- Side frame of the carriage that moves a truck's mast in and out; one on either side.
- Datum, carriage retracted: x from the steering axis, z from the floor.
- Its outer face runs 5 mm inside the leg rail. Roller stubs, 40 mm in diameter, are welded in at x 450 and 985, z 145.
- Rollers push with 26 kN up at the front and 11 kN down at the rear.
- The mast's pivot is at x 895, z 1,390, in a bearing block that is bolted on a 20 mm cap. The cap is welded to this part's top at z 1,270, so the block's seat is at z 1,290. The pivot loads this part with 15 kN down and 6.5 kN forward.
- The mast's foot is held by two M16 bolts at x 870 and 920, z 280.
- The battery fills x 385 to 742 above z 292, its rails above z 272. The bulkhead is at x 380.
- A scanner box and an encoder, on opposite sides, take M6 screws near x 920, z 430.
- 400 a year; hands touch it.

The carriage must reach under the battery and stand up in front of it, so the cheek is an L, laser cut in one piece from 25 mm S355. A joint at the corner would sit where bending is greatest.

The rear arm is 120 mm high, topping out at z 205, well below the battery's rails. The rear roller's 11 kN on a 270 mm lever gives 3 kNm / 60 cm³ = 50 MPa. The upright is 150 mm wide at the top and about 184 mm at z 340. There 6.5 kN x 1.05 m gives 6.8 kNm / 141 cm³ = 48 MPa, so both limbs work equally hard. Radii of 60 mm ease the inner corner.

The M6 threads for scanner box and encoder are in every cheek, so one part serves both sides. An M16 thread takes a hoist ring. The outer edges are broken by 0.3 mm.

The model, in CadQuery:

```python
"""Reach cheek."""

import cadquery as cq

CLEARANCE = 75
PLATE_T = 20
SLAB_T = 25
EDGE_BREAK = 0.3  # on the cut edges of plates that a hand meets
CHANNEL_W = 140
RAIL_Z = CLEARANCE + CHANNEL_W / 2
STUB_D = 40
MAST_X = 895
REACH_ROLLER_X = (450, 985)
REACH_FLOOR = (85, 110)
PIN_BLOCK = (170, 70, 200)
PIN_Z = 1390
FOOT_Z = 280
HOIST_HOLE = (944, 760)
POD = (960, 430)
HEIGHT_WIRE = (95, 500)
CLEAR = {3: 3.4, 4: 4.5, 5: 5.5, 6: 6.6, 8: 9, 10: 11, 12: 13.5, 16: 17.5}


def moved(points, du=0, dv=0):
    return [(u + du, v + dv) for u, v in points]


CAP_Z = PIN_Z - PIN_BLOCK[2] / 2 - PLATE_T
DRUM_R = 55  # of the height encoder
POD_SCREWS, HEIGHT_ENCODER = [(-55, -60), (-55, 60)], (MAST_X + HEIGHT_WIRE[0] - DRUM_R, 430)

# corners (x, z, radius)
corners = [
    (400, REACH_FLOOR[0], 20),
    (1040, REACH_FLOOR[0], 0),
    (1040, 260, 30),
    (975, 340, 60),
    (962, CAP_Z, 0),
    (812, CAP_Z, 0),
    (790, 300, 60),
    (720, 205, 60),
    (400, 205, 20),
]

part = cq.Workplane("XZ").polyline([(x, z) for x, z, _ in corners]).close().extrude(SLAB_T / 2, both=True)
for x, z, radius in corners:
    if radius:
        part = part.edges("|Y").edges(cq.selectors.NearestToPointSelector((x, 0, z))).fillet(radius)

# the outline is broken on both faces, the round holes stay sharp
part = part.faces("|Y").edges().chamfer(EDGE_BREAK)

front = cq.Workplane("XZ", origin=(0, -SLAB_T / 2, 0))
part = part.copyWorkplane(front).pushPoints([(x, RAIL_Z) for x in REACH_ROLLER_X]).hole(STUB_D)
part = part.copyWorkplane(front).pushPoints([(MAST_X + dx, FOOT_Z) for dx in (-25, 25)]).hole(CLEAR[16])
part = part.copyWorkplane(front).pushPoints([HOIST_HOLE]).hole(16)  # for a hoist ring, shut by a screw
part = (
    part.copyWorkplane(front)
    .pushPoints(moved(POD_SCREWS, *POD) + [(HEIGHT_ENCODER[0], HEIGHT_ENCODER[1] + dz) for dz in (-75, 75)])
    .hole(6)
)

result = part
```
